The front half of a robot torso's cover; it meets a back half at y = 0 and carries no load but knocks. Datum: spine axis, heights from the lower edge, −y forward; mm.

- Frame plate at y −48, M3 threads at x ±34, heights 70 and 268.
- On it, at height 166, a 25 W computer: fins 70 × 45, standing out 22. It needs cool air. A speaker sits at height 244.
- Openings shared with the back half: waist joint 86 across, below; neck land 102 × 40, at height 290; shoulder joints 60 across, their axes crossing x ±98.7 at height 245 and rising 16° outward, each turning an arm bracket that sweeps 70 across in the opening; battery in the left flank, y −42 to 36, heights 81 to 197.

It goes on after the arms, and rental crews will bump it. 300 a year.

A curved skin with this many openings is a moulding: flame-retardant PC-ABS, painted, with walls of about 2.5 mm. The skin and its flats draft by 1 to 1.5° from the seam, so the shell leaves the mould forward. Its edge stops 0.2 mm short of the middle, for an even 0.4 mm seam.

Four 10 mm bosses reach back to the frame. Each has a 6 mm well with a 3 mm floor, so the screw heads sit deep, out of sight and out of reach of knocks, and clamp plastic straight onto metal.

Air comes in through a slot of about 3.5 × 90 mm in each flank, beside the computer; these need a slide each in the mould. In the left flank a whole slot would leave a strip only 4.5 mm wide and 90 long beside the battery's opening. Held at both ends, it would yield at 8 × 55 MPa × 4.7 mm³ / 90 mm = 23 N in its middle, too little for a bump or a clumsy change of battery. So that slot is split into three of 20 mm with 15 mm bridges between them, which costs a sixth of the whole air inlet. Between bridges the strip bears 8 × 55 MPa × 4.7 mm³ / 20 mm = 103 N; pressed at a bridge, which bends from the slot's far side, it bears 55 MPa × 15.6 mm³ / 6 mm = 143 N. A small triangular port serves the speaker. The shared openings are cut half into this shell with clearance: 89 mm at the waist, 72 at the shoulders and 0.8 round the battery.

The part in FreeCAD (millimetres):

```python
"""Chest shell. side: -1 the chest, 1 the back. z runs up the spine from the waist pitch axis; the shell's lower edge is at z = 108."""

import math
import FreeCAD as App
import Part
from FreeCAD import Vector

YAW_FACE = 107  # along the spine from the waist pitch axis
SHOULDER, SHOULDER_RISE = (103, 0, 354), 16
WALL, SEAM, DRAFT = 2.5, 0.4, 1  # of the mouldings
SLOPE = math.tan(math.radians(DRAFT))
CLEARANCE = 3.4  # for the M3 screws
Y = Vector(0, 1, 0)
Z = Vector(0, 0, 1)
HERE = App.Placement()
FLIP = App.Placement(Vector(), App.Rotation(Vector(1, 0, 0), 180))
# sketches in (y, z) along +x, and in (x, z) along -y
SIDE_VIEW = App.Placement(Vector(), App.Rotation(Vector(1, 1, 1), 120))
FRONT_VIEW = App.Placement(Vector(), App.Rotation(Vector(1, 0, 0), 90))


def up(z):
    return App.Placement(Vector(0, 0, z), App.Rotation())


def outline(points, growth=0):
    """A closed wire, anticlockwise through (x, y) or (x, y, corner radius), moved outwards by growth."""
    corners = [Vector(p[0], p[1], 0) for p in points]
    bends = []
    for i, point in enumerate(points):
        before = (corners[i] - corners[i - 1]).normalize()
        after = (corners[(i + 1) % len(corners)] - corners[i]).normalize()
        mitre = (before + after).cross(Z) * (1 / (1 + before.dot(after)))
        corner = corners[i] + mitre * growth
        radius = point[2] + growth if len(point) == 3 else 0
        setback = radius * math.tan(before.getAngle(after) / 2)
        middle = corner - mitre * (radius * (1 - 1 / mitre.Length))
        bends.append((corner - before * setback, middle, corner + after * setback, radius))
    edges = []
    for last, (start, middle, end, radius) in zip([bends[-1], *bends], bends):
        edges.append(Part.makeLine(last[2], start))
        if radius:
            edges.append(Part.Arc(start, middle, end).toShape())
    return Part.Wire(edges)


def both_sides(points):
    """The right half of an outline, completed by its mirror image."""
    return [*points, *[(-p[0], *p[1:]) for p in reversed(points) if p[0]]]


def prism(points, z0, z1, at=HERE):
    face = Part.Face(outline(points).translated(Z * z0))
    return face.extrude(Z * (z1 - z0)).transformed(at.toMatrix())


def drafted(points, z0, z1, at=HERE):
    """A prism that widens from z0 to z1."""
    narrow = outline(points).translated(Z * z0)
    wide = outline(points, SLOPE * abs(z1 - z0)).translated(Z * z1)
    return Part.makeLoft([narrow, wide], True, True).transformed(at.toMatrix())


def rectangle(xs, ys, radius):
    return [(xs[i], ys[j], radius) for i, j in ((0, 0), (1, 0), (1, 1), (0, 1))]


def boss(d, z0, z1, at=HERE):
    return Part.makeCylinder(d / 2, z1 - z0, Z * z0).transformed(at.toMatrix())


def core_pin(d, z0, z1, at=HERE):
    """A pin that widens from z0 to z1."""
    return Part.makeCone(d / 2, d / 2 + SLOPE * (z1 - z0), z1 - z0, Z * z0).transformed(at.toMatrix())


def span(size, middle=0):
    return middle - size / 2, middle + size / 2


def cut_all(shape, tools):
    for tool in tools:
        shape = shape.cut(tool)
    return shape


def even(rows, count=14):
    """Rows at even steps, on curves that pass through the given ones and never overshoot them."""
    steps = [math.hypot(b[0] - a[0], max(abs(v - u) for u, v in zip(a[1:5], b[1:5]))) for a, b in zip(rows, rows[1:])]
    rates = [[(v - u) / h for u, v in zip(a, b)] for a, b, h in zip(rows, rows[1:], steps)]
    slopes = [rates[0], *([2 * p * q / (p + q) if p * q > 0 else 0 for p, q in zip(a, b)] for a, b in zip(rates, rates[1:])), rates[-1]]
    count, out = max(count, round(sum(steps) / 12)), []
    for i in range(count):
        s, k = i * sum(steps) / (count - 1), 0
        while k < len(steps) - 1 and s > steps[k]:
            s, k = s - steps[k], k + 1
        t, h = s / steps[k], steps[k]
        out.append([(1 + 2 * t) * (1 - t) ** 2 * a + t * (1 - t) ** 2 * h * p + t * t * (3 - 2 * t) * b + t * t * (t - 1) * h * q
                    for a, b, p, q in zip(rows[k], rows[k + 1], slopes[k], slopes[k + 1])])
    return out


def spline(points, first, last):
    """A cubic spline that passes the points at parameters 0, 1, 2..., with the given derivatives at its ends."""
    rates, shares = [first], [0]
    for a, b in zip(points, points[2:]):
        share = 1 / (4 - shares[-1])
        rates.append(((b - a) * 3 - rates[-1]) * share)
        shares.append(share)
    slopes = [last]
    for rate, share in zip(reversed(rates), reversed(shares)):
        slopes.append(rate - slopes[-1] * share)
    slopes = slopes[::-1]
    inner = [p * 2 - q + (m * 2 + n) * (1 / 3) for p, q, m, n in zip(points[1:], points[2:], slopes[1:], slopes[2:])]
    poles = [points[0], points[0] + first * (1 / 3), *inner, points[-1] - last * (1 / 3), points[-1]]
    knots = [float(k) for k in range(len(points))]
    curve = Part.BSplineCurve()
    curve.buildFromPolesMultsKnots(poles, [4] + [1] * (len(points) - 2) + [4], knots, False, 3)
    return curve.toShape()


def half_skin(rows, side, parting):
    """What lies of a centred skin to one side of y = parting, with draft from there. The rows give n for the front and for the back."""
    sections, count = [], 36 if side > 0 else 20
    rays = [(math.cos(k * math.pi / count), math.sin(k * math.pi / count)) for k in range(count + 1)]
    for z, _, half, y0, y1, *fullness in even(rows):
        depth, n = (y1 if side > 0 else y0) - parting, fullness[side > 0]
        lean = 1.5 * SLOPE * abs(depth)
        points = []
        for u, v in rays:
            size = (abs(u) ** n + abs(v) ** n) ** (1 / n)
            u, v = u / size, v / size
            points.append(Vector((half - lean * v) * u, parting + depth * v, z))
        first, last = [Vector(-lean, way * depth, 0) * (math.pi / count) for way in (1, -1)]
        sections.append(Part.Wire([spline(points, first, last), Part.makeLine(points[-1], points[0])]))
    return Part.makeLoft(sections, True, False, False, 8)


def centred(*rows):
    """Rows from (z, half width, y0, y1, n)."""
    return tuple((z, -half, half, *rest) for z, half, *rest in rows)


LARGE_D, LARGE_LENGTH = 86, 60  # of the large joint module
PITCH_FACE = -4.5
HALF_TURN = App.Placement(Vector(), App.Rotation(Z, 180))
TORSO_ROWS = centred((107, 69, -55, 61, 4.5, 7), (113, 74, -59, 65, 4.5, 8), (130, 78, -62, 66, 4.5, 8.5), (155, 92, -66, 67, 5, 9),
                     (180, 102, -69, 68, 5, 9), (240, 105, -73, 69, 5, 9), (290, 107, -78, 69, 5, 9), (335, 110, -76, 68, 4.5, 7.5),
                     (370, 108, -68, 65, 4, 5.5), (389, 103, -57, 59, 3.5, 4), (399, 91, -46, 52, 3, 3.2))
TORSO_ROOM = centred((109, 67.3, -53.3, 59.6, 4.5, 7.3), (114.3, 71.7, -56.8, 62.6, 4.5, 8.2), (131, 75.6, -59.6, 63.5, 4.5, 8.8),
                     (156, 89.6, -63.6, 64.5, 5, 9.4), (180, 99.4, -66.5, 65.5, 5, 9.4), (240, 102.5, -70.5, 66.5, 5, 9.4),
                     (290, 104.5, -75.5, 66.5, 5, 9.4), (335, 107.5, -73.5, 65.5, 4.5, 7.7), (369, 105.5, -65.7, 62.6, 4, 5.6),
                     (387.5, 101, -55, 56.8, 3.5, 4.1), (396.7, 90, -44.6, 50.2, 3, 3.2))
TORSO_BOTTOM, TORSO_TOP, SHOULDER_FLAT = 108, 398, 5
FRAME_HALF, FRAME_SHEET = 45, 3  # from the middle to the inner face of each frame plate, and the plate's thickness
FRAME_FACE = FRAME_HALF + FRAME_SHEET
FLOOR_Z = (YAW_FACE + LARGE_LENGTH + 2, YAW_FACE + LARGE_LENGTH + 20)
NECK_LAND = (102, 40)
PITCH_AXIS = App.Placement(Vector(*SHOULDER), App.Rotation(Y, -SHOULDER_RISE))
ALONG_X = App.Placement(Vector(), App.Rotation(Y, 90))
PITCH_AT = PITCH_AXIS * ALONG_X * up(PITCH_FACE)
MOUNT_PLACES = (PITCH_AT, HALF_TURN * PITCH_AT)
BAY_SHEET = 2
BAY_PLAY = 0.3
BATTERY_MIDDLE = FLOOR_Z[1] + BAY_SHEET + BAY_PLAY + 58
BATTERY_Y = (-42, 36)
BATTERY_Z = span(116, BATTERY_MIDDLE)
SHELL_GRIP = 3  # the length of each screw that passes the shell
SHELL_SCREWS = {side: [App.Placement(Vector(s * x, side * (FRAME_FACE + 3), z), App.Rotation(Z, Y * side)) for s in (-1, 1) for x, z in places]
                for side, places in ((-1, ((34, 178), (34, 376))), (1, ((66, 178), (86, 351))))}
SHELL_VENTS = {-1: ((-51, -47.5), (195, 285)), 1: ((38, 53), (333, 337))}  # in both flanks: the chest's let air in, the back's out
VENT_SLOT, VENT_BRIDGE = 20, 15  # in the chest's left flank, where bridges hold the narrow strip beside the battery
STRAP_X = 62
BELLY, CREASE = ((-58.9, 118), (-61, 130), (-65, 155), (-68, 180), (-72, 240), (-76.6, 282)), (-80, 288)  # (y, z) of the flat under the chest


def shell_flats(wall=0):
    """Cuts the flats at waist, neck and shoulders, with draft from the seam."""
    ridge = both_sides([(0, -wall), (100, -wall - 100 * SLOPE), (100, 40)])
    places = (up(TORSO_BOTTOM) * FLIP, up(TORSO_TOP), *(at * up(SHOULDER_FLAT) for at in MOUNT_PLACES))
    return [prism(ridge, -100, 100, at * SIDE_VIEW) for at in places]


def belly_flat(wall=0):
    """What is cut away for the flat of the belly, which ends in the crease under the chest."""
    ahead = CREASE[0] - 5
    curve = Part.BSplineCurve()
    curve.interpolate([Vector(y, z, 0) for y, z in BELLY])
    rest = Part.makePolygon([Vector(y, z, 0) for y, z in (BELLY[-1], CREASE, (ahead, CREASE[1]), (ahead, BELLY[0][1] - 40), BELLY[0])])
    face = Part.Face(Part.Wire([curve.toShape(), *rest.Edges]))
    at = SIDE_VIEW * App.Placement(Vector(wall, 0, -100), App.Rotation())
    return face.extrude(Z * 200).transformed(at.toMatrix())


def shell_outside(side):
    part = cut_all(half_skin(TORSO_ROWS, side, side * SEAM / 2), shell_flats())
    if side < 0:
        part = part.cut(belly_flat())
    return part


def shell_room(side):
    part = cut_all(half_skin(TORSO_ROOM, side, -side), shell_flats(WALL))
    if side < 0:
        part = part.cut(belly_flat(WALL))
    return cut_all(part, [core_pin(10, -SHELL_GRIP, 40, spot) for spot in SHELL_SCREWS[side]])


def shell_notches():
    """The openings that cross the seam."""
    (front, back), (low, high), (wide, deep) = BATTERY_Y, BATTERY_Z, (size / 2 + 0.5 for size in NECK_LAND)
    return [
        boss(LARGE_D + 3, TORSO_BOTTOM - 5, TORSO_BOTTOM + 8),
        prism(both_sides([(wide, -deep, 5), (wide + 0.5, 0), (wide, deep, 5)]), TORSO_TOP - 8, TORSO_TOP + 5),
        *(boss(72, -8, 10, at) for at in MOUNT_PLACES),
        prism([(front - 0.8, low - 0.8, 6.5), (0, low - 1.4), (back + 0.8, low - 0.8, 6.5),
               (back + 0.8, high + 0.8, 6.5), (0, high + 1.4), (front - 0.8, high + 0.8, 6.5)], 90, 112, SIDE_VIEW),
    ]


def shell_windows(side):
    windows = []
    for spot in SHELL_SCREWS[side]:
        windows.append(core_pin(6, 0, 30, spot))
        windows.append(core_pin(CLEARANCE, -SHELL_GRIP, 0, spot))
    if side < 0:
        windows.append(drafted([(-19, 364, 1), (0, 348, 1), (19, 364, 1)], 60, 85, FRONT_VIEW))  # speaker port
    else:
        for x in (-STRAP_X, STRAP_X):
            windows.append(drafted(rectangle(span(17, x), (371, 390), 3), -40, -70, FRONT_VIEW))  # over the lifting eyes
    return windows


def shell_vent(side, flank):
    ys, (low, high) = SHELL_VENTS[side]
    slot, bridge = (VENT_SLOT, VENT_BRIDGE) if side < 0 < flank else (high - low, 0)
    return [drafted(rectangle(ys, (z, z + slot), 1.5), 88 * flank, 112 * flank, SIDE_VIEW) for z in range(low, high, slot + bridge)]


side = -1

result = cut_all(shell_outside(side), [shell_room(side), *shell_notches(), *shell_windows(side), *shell_vent(side, -1), *shell_vent(side, 1)])
Part.show(result)
```
